- Moving table of a linear axis. Datum: mid-length x = 0, bed z = 0.
- Load face z 64, centred on y 17: M5 on 90 x 20; on the middle line 5 H7 pins at x -15 and 5, M5 at -5 and 15.
- Two guide blocks, 30 wide and 37 long, tops z 55.5, at x ±31.3, y 17; M3 threads on 12 x 21. The middle of each block's two ends, 8.1 wide, rises to z 57.1.
- Driver flange, top z 49.8, x -27 to 30.3, y -21.5 to -11: Ø3 dowels at (-17, -17.5), (20, -17.5); M3 screws at (-23, -16.6), (26.3, -14.8); grease inlet (-12.5, -14.3).
- Cover strip, y -10.5 to 1.5, rises to z 51.7; a 9 mm long guide for it at each end, held by an M2.5 screw at x ±45.5, y -3.5.
- Body's top z 44. End stops at (-17.5, 47.4), 127 mm of travel within 231.
- Switch vane: two M4, 56 apart, front side.
- 1,850 N across, 51 N m pitch and yaw, 16 N m roll, 400 N thrust.
- 1,500 a year.

The M5 holes at x ±45 make the table 100 mm long. Its section is constant apart from pockets and holes, so it is extruded in 6063-T6, sawn and milled.

The plate over the blocks is 8.5 mm thick. Counterbores 3.3 mm deep leave 5.2 mm under the M3 heads; 1,850 N upward puts 231 N on each of the eight. A shoulder at y 2 locates the blocks. A land 0.1 mm off their far side stops them if an overload makes them slip.

The blocks' seats, the driver's seat and its dowel holes are milled in one set-up, because their relative position aligns the ball nut. A pocket gives the flange 2 mm at its ends, and a channel beside it clears the lifted strip.

Pin holes are blind at 4.5 mm, so pins stand proud. The M5 holes run right through: a screw that reaches over 8.5 mm deep at the corners, or 6.9 mm at x 15, presses on a block's end and can damage the guide. The table's drawing and manual therefore limit the reach to 8 mm, and to 6.5 mm on the middle line, which keeps screws 0.5 and 0.4 mm clear of the blocks. A gallery drilled from the end takes grease from a nipple to the driver.

CAD program (CadQuery, mm):

```python
"""Carriage. Origin: the middle of its length."""

from math import asin, cos, radians, sin, sqrt, tan
import cadquery as cq

PITCH = {1.4: 0.3, 2.5: 0.45, 3: 0.5, 4: 0.7, 5: 0.8}
CLEARANCE = {1.4: 1.5, 2.5: 2.9, 3: 3.4, 4: 4.5}
DRILL_POINT = 140
MOUTH = 0.3  # chamfer on small holes
LEAD_IN = 0.5  # chamfer on larger holes and on the blocks' way in
TIGHT = 0.02
FORE = (-1, 0, 0)
DOWN = (0, 0, -1)
FRONT = (0, -1, 0)
HEIGHT = 64
RAIL_Y = 17
CORNER_R = 0.4
CROWN_R, CROWN_RUN = 30, 13.5  # the falling corner of the top
EDGE_R, CROWN_EDGE_R = 0.6, 1.2
DOWEL_D = 3
DOWEL_DEPTH = 5.5
RAIL_Z = 40
BLOCK_W, BLOCK_TOP, BLOCK_PITCH = 30, 55.5, 62.6
BLOCK_HOLES_L, BLOCK_HOLES_W = 12, 21
BLOCK_HOLES = [(i * BLOCK_HOLES_L / 2, k * BLOCK_HOLES_W / 2) for i in (-1, 1) for k in (-1, 1)]
BLOCK_X = (-BLOCK_PITCH / 2, BLOCK_PITCH / 2)
CARRIAGE_L, CARRIAGE_W, UNDER_Z = 100, 58.6, 45.5
LOAD_FACE_W, LOAD_FACE_STEP = 34.4, 1
BACK_Y = RAIL_Y + LOAD_FACE_W / 2
FLANK_Y = BACK_Y - CARRIAGE_W
DATUM_Y = RAIL_Y - BLOCK_W / 2
LAND_PLAY, LAND_H = 0.1, 2  # a land faces the datum shoulder, so that the blocks are held both ways
LAND_Y = DATUM_Y + BLOCK_W + LAND_PLAY
SKIRT_T, SKIRT_SET = 1.7, 0.2
NOTCH_W, NOTCH_TOP = 8.5, 57.3
TUNNEL_TOP, TUNNEL_Y_TOP, TUNNEL_Y_FOOT = 52.5, -7.8, -11.7
LOAD_HOLES_L, LOAD_HOLES_W, ROW_PITCH, PIN_D = 90, 20, 10, 5  # load face: M5 on 90 x 20; 5 H7 and M5 in turn on its middle line
ROW = [((k - 1.5) * ROW_PITCH, RAIL_Y) for k in range(4)]
PIN_HOLES = ROW[0::2]
PIN_DEPTH = 4.5  # blind, so that a locating pin stands proud
LOAD_HOLES = [(i * LOAD_HOLES_L / 2, RAIL_Y + k * LOAD_HOLES_W / 2) for i in (-1, 1) for k in (-1, 1)] + ROW[1::2]
BLOCK_SCREWS = [(at + x, RAIL_Y + y) for at in BLOCK_X for x, y in BLOCK_HOLES]
M3_CBORE_D, M3_CBORE = 6, 3.3
VANE_PITCH, VANE_Z = 56, 52.7
VANE_X = (-VANE_PITCH / 2, VANE_PITCH / 2)
GALLERY_AT, GALLERY_CBORE_D, GALLERY_CBORE = (-12.6, 55), 7.5, 4
GALLERY_THREAD = 7.5
VANE_THREAD = 5.5
NIPPLE_AT = (-13.5, 48.7)
NIPPLE_HEAD = 1
KEYHOLE_W = 4.4
NIPPLE_HOLE = 3
NIPPLE_SEAT = 5.5
CLIMB_D, CLIMB_LOW, CLIMB_TO = 2, 0.4, cq.Vector(-24, -13, 53.6)
CLIMB_FROM = cq.Vector(NIPPLE_HEAD - CARRIAGE_L / 2, NIPPLE_AT[0], NIPPLE_AT[1] - CLIMB_LOW)
CLIMB = CLIMB_TO - CLIMB_FROM
PLUG_X, PLUG_Z = -40.7, 49.6
PLUG_THREAD = 5
POCKET_R, POCKET_END_PLAY, POCKET_SIDE_PLAY = 3, 2, 0.7
STRIP_WAY_Y, STRIP_WAY_W = -11, 9
FLANGE_SIDE = -21.5
FLANGE_TOP = 49.8
FLANGE_EDGE = 4
DRIVER_SCREWS = [(-23, -16.6), (26.3, -14.8)]
DRIVER_DOWELS = [(x, FLANGE_SIDE + FLANGE_EDGE) for x in (-17, 20)]
FLANGE_X = (DRIVER_SCREWS[0][0] - FLANGE_EDGE, DRIVER_SCREWS[1][0] + FLANGE_EDGE)
DRIVER_THREAD = 9
GREASE_X, DROP_Y, DROP_D = -12.5, -14.3, 2.5  # where grease drops from the gallery into the flange
SHOE_L = 9
SHOE_SCREW_Y = -3.5
SHOE_THREAD = 5
SHOE_X = (-(CARRIAGE_L - SHOE_L) / 2, (CARRIAGE_L - SHOE_L) / 2)


def facing(at, normal):
    """A place on a face: its z points out of the metal."""
    return cq.Location(cq.Plane(origin=at, normal=normal))


def drilled(body, tool, places, normal):
    """The body with the tool taken away at each place on a face."""
    for at in places:
        body = body.cut(tool.moved(facing(at, normal)))
    return body


def point_length(d):
    return d / 2 / tan(radians(DRILL_POINT / 2))


def hole(*steps, mouth=MOUTH):
    """What drills and cutters take away below z = 0: steps of (diameter, depth), widest first."""
    corners, top = [(0, 0), (steps[0][0] + 2 * mouth, 0)][: 2 if mouth else 1], mouth
    for d, depth in steps:
        corners += [(d, -top), (d, -depth)]
        top = depth
    corners.append((0, -top - point_length(steps[-1][0])))
    return cq.Workplane("XZ").polyline([(d / 2, z) for d, z in corners]).close().revolve(360, (0, 0), (0, 1)).val()


def tap_drill(size):
    return size - PITCH[size]


def drill_depth(size, thread):
    """How deep a blind thread is drilled."""
    return round(thread + 2.5 * PITCH[size], 1)


def tapped(size, thread, mouth=MOUTH):
    return hole((size, thread), (tap_drill(size), drill_depth(size, thread)), mouth=mouth)


def pilot_drill(d):
    return round(d - 0.2, 1)


def reamed(d, depth):
    return hole((d, depth), (pilot_drill(d), depth + LEAD_IN))


def extrusion():
    """The extrusion; corners are (y, z) or (y, z, radius), from the flank round to the top that falls away to it."""
    wing = HEIGHT - LOAD_FACE_STEP
    skirt, step = BACK_Y - SKIRT_SET, RAIL_Y - LOAD_FACE_W / 2
    notch0, notch1 = RAIL_Y - NOTCH_W / 2, RAIL_Y + NOTCH_W / 2
    start, edge = (FLANK_Y + CROWN_RUN, wing), (FLANK_Y, wing - CROWN_R + sqrt(CROWN_R**2 - CROWN_RUN**2))
    half = asin(CROWN_RUN / CROWN_R) / 2
    middle = (start[0] - CROWN_R * sin(half), wing - CROWN_R + CROWN_R * cos(half))
    corners = [(FLANK_Y, UNDER_Z, EDGE_R), (TUNNEL_Y_FOOT, UNDER_Z, CORNER_R), (TUNNEL_Y_TOP, TUNNEL_TOP), (DATUM_Y, TUNNEL_TOP), (DATUM_Y, BLOCK_TOP),
               (notch0, BLOCK_TOP), (notch0, NOTCH_TOP, CORNER_R), (notch1, NOTCH_TOP, CORNER_R), (notch1, BLOCK_TOP),
               (LAND_Y, BLOCK_TOP), (LAND_Y, BLOCK_TOP - LAND_H), (skirt - SKIRT_T, BLOCK_TOP - LAND_H - (skirt - SKIRT_T - LAND_Y)),
               (skirt - SKIRT_T, UNDER_Z, EDGE_R), (skirt, UNDER_Z, EDGE_R), (skirt, BLOCK_TOP), (BACK_Y, BLOCK_TOP + SKIRT_SET),
               (BACK_Y, HEIGHT), (step, HEIGHT), (step, wing, CORNER_R)]
    body = (
        cq.Workplane("YZ", origin=(-CARRIAGE_L / 2, 0, 0))
        .moveTo(*start)
        .threePointArc(middle, edge)
        .polyline([corner[:2] for corner in corners], includeCurrent=True)
        .close()
        .extrude(CARRIAGE_L)
    )
    for y, z, *radius in [(*edge, CROWN_EDGE_R), *corners]:
        if radius:
            body = body.edges(cq.selectors.NearestToPointSelector((0, y, z))).fillet(radius[0])
    relief = (
        cq.Workplane("YZ", origin=(-CARRIAGE_L / 2, DATUM_Y + CORNER_R, BLOCK_TOP - CORNER_R))
        .circle(2 * CORNER_R)
        .extrude(CARRIAGE_L)
    )
    return body.cut(relief)


def strip_way():
    return (
        cq.Workplane("XY", origin=(0, STRIP_WAY_Y, UNDER_Z))
        .box(CARRIAGE_L - 2 * SHOE_L, STRIP_WAY_W, TUNNEL_TOP - UNDER_Z, centered=(True, False, False))
        .edges("|Z")
        .fillet(POCKET_R)
    )


def pocket():
    side = FLANGE_SIDE - POCKET_SIDE_PLAY
    return (
        cq.Workplane("XY", origin=(FLANGE_X[0] - POCKET_END_PLAY, side, UNDER_Z))
        .box(FLANGE_X[1] - FLANGE_X[0] + 2 * POCKET_END_PLAY, STRIP_WAY_Y + POCKET_R - side, FLANGE_TOP - UNDER_Z, centered=False)
        .edges("|Z")
        .fillet(POCKET_R)
    )


def keyhole():
    return (
        cq.Workplane("YZ", origin=(-CARRIAGE_L / 2, NIPPLE_AT[0], (NIPPLE_AT[1] + GALLERY_AT[1]) / 2))
        .slot2D(GALLERY_AT[1] - NIPPLE_AT[1] + KEYHOLE_W, KEYHOLE_W, 90)
        .extrude(NIPPLE_HEAD)
    )


end, plate = -CARRIAGE_L / 2, HEIGHT - BLOCK_TOP

# Underside: room for the lifted strip, and the seat for the driver's flange
carriage = extrusion().cut(strip_way()).cut(pocket())
carriage = drilled(carriage, tapped(3, DRIVER_THREAD), [(*at, FLANGE_TOP) for at in DRIVER_SCREWS], DOWN)
carriage = drilled(carriage, reamed(DOWEL_D - TIGHT, DOWEL_DEPTH), [(*at, FLANGE_TOP) for at in DRIVER_DOWELS], DOWN)
carriage = drilled(carriage, hole((DROP_D, GALLERY_AT[1] - FLANGE_TOP), mouth=0), [(GREASE_X, DROP_Y, FLANGE_TOP)], DOWN)
carriage = drilled(carriage, tapped(2.5, SHOE_THREAD), [(x, SHOE_SCREW_Y, TUNNEL_TOP) for x in SHOE_X], DOWN)

# Load face
# Drawing and manual limit a screw's reach to 8 mm, and to 6.5 mm on the middle line: the blocks' ends lie under these holes
carriage = (
    carriage.faces(">Z")
    .workplane(origin=(0, 0, HEIGHT))
    .pushPoints(BLOCK_SCREWS)
    .cboreHole(CLEARANCE[3], M3_CBORE_D, M3_CBORE, plate)
    .pushPoints(LOAD_HOLES)
    .cskHole(5, 5 + 2 * LEAD_IN, 90, plate)
    .pushPoints(PIN_HOLES)
    .cboreHole(pilot_drill(PIN_D), PIN_D, PIN_DEPTH, PIN_DEPTH + LEAD_IN)
)

# Rear end: a lead-in for the guide blocks
way_in = (
    cq.Workplane("YZ", origin=(-end - 2 * LEAD_IN, 0, 0))
    .moveTo(DATUM_Y + LEAD_IN, RAIL_Z - LEAD_IN)
    .rect(LAND_Y - DATUM_Y - 2 * LEAD_IN, BLOCK_TOP - RAIL_Z, centered=False)
    .workplane(offset=2 * LEAD_IN)
    .moveTo(DATUM_Y - LEAD_IN, RAIL_Z + LEAD_IN)
    .rect(LAND_Y - DATUM_Y + 2 * LEAD_IN, BLOCK_TOP - RAIL_Z, centered=False)
    .loft()
)
carriage = carriage.cut(way_in)

# Drive end: the grease gallery with the screw that closes it, and the nipple in its keyhole
gallery = hole((GALLERY_CBORE_D, GALLERY_CBORE), (4, GALLERY_CBORE + GALLERY_THREAD), (tap_drill(4), GREASE_X - end), mouth=0)
carriage = drilled(carriage, gallery, [(end, *GALLERY_AT)], FORE)
carriage = carriage.cut(keyhole())
carriage = drilled(carriage, reamed(NIPPLE_HOLE, NIPPLE_SEAT), [(end, *NIPPLE_AT)], FORE)
carriage = drilled(carriage, hole((CLIMB_D, CLIMB.Length), mouth=0), [CLIMB_FROM], CLIMB * -1)

# Flank: the switch vane's holes and the second grease inlet
carriage = drilled(carriage, tapped(4, VANE_THREAD), [(x, FLANK_Y, VANE_Z) for x in VANE_X], FRONT)
inlet = hole((M3_CBORE_D, M3_CBORE), (3, M3_CBORE + PLUG_THREAD), (tap_drill(3), NIPPLE_AT[0] - FLANK_Y), mouth=LEAD_IN)
carriage = drilled(carriage, inlet, [(PLUG_X, FLANK_Y, PLUG_Z)], FRONT)

result = carriage
```
